A robot head is built on this upright plate: a saddle carries it from behind and the vertical drive sits on its front. Datum: front face, middle of lower edge; (x, z), mm.
- Saddle behind: M5 threads (±12, 10/104); 5 mm dowels, 6 proud, (0, 10/104).
- Front, M3: rail x -28, five holes z 49 to 209; switch (-18, 257/264). 3 mm rail pins (-19, 59/129/199).
- Front, M4: tensioner (19/43, 21.5); brake mount (7.5/54.5, 254) with 3 mm dowels (6.5/55.5, 245). M6 buffer (-39, 245.5).
- Motor behind, (31, 248): body 56.4 square, 38.1 pilot, M4 on 47.14 square, face 8 behind datum.
- Shelf behind: M4 (-21/-7, 210). Floor ahead: M4 (±58, 5).
- Cover: 125 x 282.5 inside, M4 each side, z 25/157/237.
- Four cables pass at (-50, 267).
Load: 100 N fore-and-aft, 322 below datum. 200 a year.

The load's moment about the saddle's middle is 100 x (322 + 57) = 37,900 N mm. The saddle's screw rows are 94 mm apart, so the moment puts about 403 N on each row. The load itself adds 50 N to the lower row, which carries about 453 N, or 227 N a screw. A 10 mm plate of 6061-T6 takes that, and it is thick enough for M4 threads in its edges, where the cover is fixed.

It is milled to 124.4 x 282 mm, just inside the cover. The motor's side is done first. A 2 mm pocket there leaves the 8 mm wall the motor needs, and a 38.15 mm bore centres its pilot.

Most of the drive's threads go right through. The M5 heads are sunk 5.2 mm into the front so that the slide can pass over them. The lower saddle dowel has a round hole and the upper one a slot, so the plate is located without being forced. An 18 mm hole takes the cables in a soft bush. Holes in and near the edges are drilled in a jig.

The part in CadQuery (millimetres):

```python
"""Back plate."""

import cadquery as cq

SIDES = (-1, 1)
PITCH = {4: 0.7}  # ISO 261, coarse
CLEAR = {4: 4.5, 5: 5.5}  # ISO 273, medium
SINK = {5: 9.5}  # counterbores for ISO 4762 heads
DRILL_POINT = 0.3  # height of a 118 degree point, times the diameter
PRESS, SLIP = 0.02, 0.02  # reamed under a pin that is pressed, over one that slips
DOWEL = 5
SMALL_DOWEL = 3
DOWEL_SLOT = 2
LEAD_IN = 0.4
TAP_DRILL = {4: 3.3}
COLUMN_TOP = 618
BEAM_Z = 568
CARRIER_R = 60
SHELF_X = 98
SHELF_SCREW = (7, 17)
MOTOR_HOLES = 47.14
MOTOR_WALL = 8
MOTOR_POCKET = 58
MOTOR_POCKET_R = 4.5
MOTOR_SEAT = 38.15
RAIL_W = 15
RAIL_PITCH = 40
FORK_SCREW = (-22.5, 12)
BUFFER_D = 25
FLAG_OFFSET = 9
SWITCH_AHEAD = 15
SWITCH_SCREWS = (-9, -16)

# Z drive: u runs up from its origin, v toward -x
Z_DRIVE_X, Z_DRIVE_Z = 143, 640
Z_PULLEY, Z_IDLER = 119, -85
Z_RAIL, Z_RAIL_L = 59, 196
Z_PINS = 70
Z_STROKE = 51
Z_FLAG = (53, 40)

TABLE_SINK = 5.2
HEAD_X = 19 + 93
HEAD_Z = 510
HEAD_SCREW_Z = (26, 158, 238)
BACK_T, BACK_W, BACK_Z = 10, 124.4, (511, 793)
BACK_HOLE, BACK_HOLE_AT = 18, (-50, 778)  # for cables
X_LEG_SCREW = (12, 47)
FLOOR_T = 10
FLOOR_SCREW = 58
SLIDE_TOP = Z_FLAG[0]
Z_BUFFER_V = 70
BRAKE_MOUNT_SCREW, BRAKE_MOUNT_DOWEL = (6, 23.5), (-3, 24.5)
SHELF_Z = COLUMN_TOP + 2 * CARRIER_R


def mirrored(u, v):
    return [(a * u, b * v) for a in SIDES for b in SIDES]


def rail_holes(length):
    count = int((length - 12) // RAIL_PITCH) + 1
    return [(k - (count - 1) / 2) * RAIL_PITCH for k in range(count)]


def on_drive(*points):
    """Places of the Z drive's (u, v) points on the front face of the plate."""
    return [(Z_DRIVE_X - HEAD_X - v, Z_DRIVE_Z - BACK_Z[0] + u) for u, v in points]


def tapped_blind(thread, depth):
    """A thread in the right side at z = 0, with the tap drill three pitches deeper."""
    core, floor = TAP_DRILL[thread], depth + 3 * PITCH[thread]
    return (
        cq.Workplane("XY", origin=(BACK_W / 2, BACK_T / 2, 0))
        .polyline([
            (0, 0),
            (0, thread / 2),
            (-depth, thread / 2),
            (-depth, core / 2),
            (-floor, core / 2),
            (-floor - core * DRILL_POINT, 0),
        ])
        .close()
        .revolve(360, (0, 0), (1, 0))
    )


def make_back_plate():
    """Carries the Z drive. Origin: front face, middle of the lower edge."""
    low, high = BACK_Z
    plate = (
        cq.Workplane("XZ")
        .rect(BACK_W, high - low, centered=(True, False))
        .extrude(-BACK_T)
        .pushPoints([(BACK_HOLE_AT[0], BACK_HOLE_AT[1] - low)])
        .hole(BACK_HOLE)
    )

    # motor seat, with a pocket in the rear face
    motor_x, motor_z = on_drive((Z_PULLEY, 0))[0]
    pocket = (
        cq.Workplane("XZ", origin=(motor_x, BACK_T, motor_z))
        .rect(MOTOR_POCKET, MOTOR_POCKET)
        .extrude(BACK_T - MOTOR_WALL)
        .edges("|Y")
        .fillet(MOTOR_POCKET_R)
    )
    plate = (
        plate.cut(pocket)
        .pushPoints([(motor_x, motor_z)])
        .hole(MOTOR_SEAT)
        .edges(cq.selectors.NearestToPointSelector((motor_x, MOTOR_WALL, motor_z)))
        .chamfer(LEAD_IN)
    )
    motor_screws = [(motor_x + x, motor_z + z) for x, z in mirrored(MOTOR_HOLES / 2, MOTOR_HOLES / 2)]
    plate = plate.pushPoints(motor_screws).hole(4)

    # rail, switch, buffer and idler fork
    pin_v = Z_RAIL - (RAIL_W + SMALL_DOWEL) / 2
    switch_u = Z_STROKE + Z_FLAG[0] + SWITCH_AHEAD
    switch_v = Z_FLAG[1] + FLAG_OFFSET
    plate = (
        plate.pushPoints(on_drive(*[(u, Z_RAIL) for u in rail_holes(Z_RAIL_L)]))
        .hole(3)
        .pushPoints(on_drive(*[(k * Z_PINS, pin_v) for k in (-1, 0, 1)]))
        .hole(SMALL_DOWEL - PRESS)
        .pushPoints(on_drive(*[(switch_u - u, switch_v) for u in SWITCH_SCREWS]))
        .hole(3)
        .pushPoints(on_drive((Z_STROKE + SLIDE_TOP + BUFFER_D / 2, Z_BUFFER_V)))
        .hole(6)
        .pushPoints(on_drive(*[(Z_IDLER + FORK_SCREW[0], side * FORK_SCREW[1]) for side in SIDES]))
        .hole(4)
    )

    # X leg: screws, and a dowel hole with a slot that points at it
    leg_z = BEAM_Z - low
    plate = (
        plate.pushPoints([(x, leg_z + z) for x, z in mirrored(*X_LEG_SCREW)])
        .cboreHole(CLEAR[5], SINK[5], TABLE_SINK)
        .pushPoints([(0, leg_z - X_LEG_SCREW[1])])
        .hole(DOWEL + SLIP)
        .pushPoints([(0, leg_z + X_LEG_SCREW[1])])
        .slot2D(DOWEL_SLOT + DOWEL + 2 * SLIP, DOWEL + 2 * SLIP, 90)
        .cutBlind(-BACK_T)
    )

    # brake mount, floor and shelf
    brake_screws, brake_dowels = (
        on_drive(*[(Z_PULLEY + u, side * v) for side in SIDES])
        for u, v in (BRAKE_MOUNT_SCREW, BRAKE_MOUNT_DOWEL)
    )
    plate = (
        plate.pushPoints(brake_screws)
        .hole(4)
        .pushPoints(brake_dowels)
        .hole(SMALL_DOWEL - PRESS)
        .pushPoints([(side * FLOOR_SCREW, FLOOR_T / 2) for side in SIDES])
        .hole(CLEAR[4])
        .pushPoints([(SHELF_X + side * SHELF_SCREW[0] - HEAD_X, SHELF_Z - SHELF_SCREW[1] - low) for side in SIDES])
        .hole(4)
    )

    # head screws in both sides
    right = tapped_blind(4, 7.6)
    left = right.mirror("YZ")
    for z in HEAD_SCREW_Z:
        at = (0, 0, HEAD_Z + z - low)
        plate = plate.cut(right.translate(at)).cut(left.translate(at))
    return plate


result = make_back_plate()
```
